Below a turning cross of four frames stands a square sleeve that does not turn. As the frames pass, pockets would open and close over the sleeve's top edge and could catch a finger. This part turns with the frames and prevents that.

- Datum: turning axis and the frames' underside.
- Sleeve: 216 mm square outside, corner radius 20, wall 1.2 mm. Its edge is 4 mm below the frames.
- A fixed column inside the sleeve reaches above that level, out to 101.3 mm from the axis.
- Outside, keep within 170 mm.
- Each frame has two M2.5 threads, 110 mm out and 80 mm each side of its middle line.
- It must cover the sleeve's edge at every angle and leave at least 2 mm of running gap. No screw head may stand proud.
- Seen from the side, it should look dark. Yearly need: 250.

The sleeve is square but the part turns, so it must cover every radius that the sleeve's edge reaches. The inner face of a flat side is 106.8 mm from the axis. The outside of a corner is 88 x √2 + 20 = 144.5 mm. A plain ring from 104 to 146 mm covers both and clears the fixed column by 2.7 mm.

With 4 mm between frames and sleeve, and 2 mm wanted for running, the ring may be 2 mm thick at most. I take 1.5 mm 5052-H32, which leaves 2.5 mm. It lies against the frames except at their inner corners, where two screws 42 mm apart hold it, so it needs no folds for stiffness.

Laser cutting gives the outline. Eight holes are countersunk to 5.5 mm for the M2.5 heads. The head's rim is only 4.7 mm across, but its cone is measured to 5.5 mm at the top face: in a 4.7 mm countersink the heads would stand up to 0.4 mm proud. At 5.5 mm the countersinks are 1.3 mm deep in the 1.5 mm sheet, the heads sit flush and nothing sweeps past the sleeve. Black anodising makes the gap look dark.

The part in build123d (millimetres):

```python
"""Guard ring. Drawn upside down."""

from build123d import *

FRAME_Z = 163
GUARD_RING_IN, GUARD_RING_OUT, GUARD_RING_T, GUARD_RING_SCREW = 104, 146, 1.5, (80, 110)  # under the frames; covers the sleeve's edge at every angle, so that no gap opens there
CLEAR = {2: 2.4, 2.5: 2.9, 3: 3.4, 4: 4.5, 5: 5.5, 6: 6.6}
DOWN = (0, 0, -1)
UP = (0, 0, 1)
STATIONS = [Rot(0, 0, 90 * k) for k in range(4)]


def folded(base, thickness, folds):
    """A sheet piece. Each fold is (a, b, inner radius, angle, leg): the leg lies to the left of the base's edge a to b, and turns up."""
    with BuildPart() as sheet:
        extrude(base, amount=thickness, dir=UP)
        for a, b, radius, angle, leg in folds:
            hinge = Axis((*a, thickness + radius), Vector(b) - Vector(a))
            revolve(Face(Wire.make_polygon([(*a, 0), (*b, 0), (*b, thickness), (*a, thickness)])), hinge, angle)
            add(Solid.extrude(leg.face(), Vector(0, 0, thickness)).rotate(hinge, angle))
    return sheet.part


GUARD_RING_TAPS = [((i * GUARD_RING_SCREW[0], -GUARD_RING_SCREW[1], FRAME_Z), UP, 2.5, 5.5, "tap") for i in (-1, 1)]
SINK = 5.5  # for ISO 7046 M2.5 to sit flush: the head's cone is measured to 5.5, though its rim is 4.7


def at_stations(places):
    return [tuple((turn * Pos(*xy)).position)[:2] for turn in STATIONS for xy in places]


GUARD_RING_BOLTS = at_stations([mouth[:2] for mouth, *_ in GUARD_RING_TAPS])
GUARD_RING_HOLES = [((*xy, GUARD_RING_T), DOWN, CLEAR[2.5], GUARD_RING_T, "through") for xy in GUARD_RING_BOLTS]


def guard_ring_face():
    with BuildSketch() as face:
        Circle(GUARD_RING_OUT)
        Circle(GUARD_RING_IN, mode=Mode.SUBTRACT)
    return face.sketch


blank = folded(guard_ring_face(), GUARD_RING_T, [])
holes = GUARD_RING_HOLES

with BuildPart() as piece:
    add(blank)
    with Locations([hole[0] for hole in holes]):
        CounterSinkHole(CLEAR[2.5] / 2, SINK / 2, counter_sink_angle=90)

result = piece.part
```
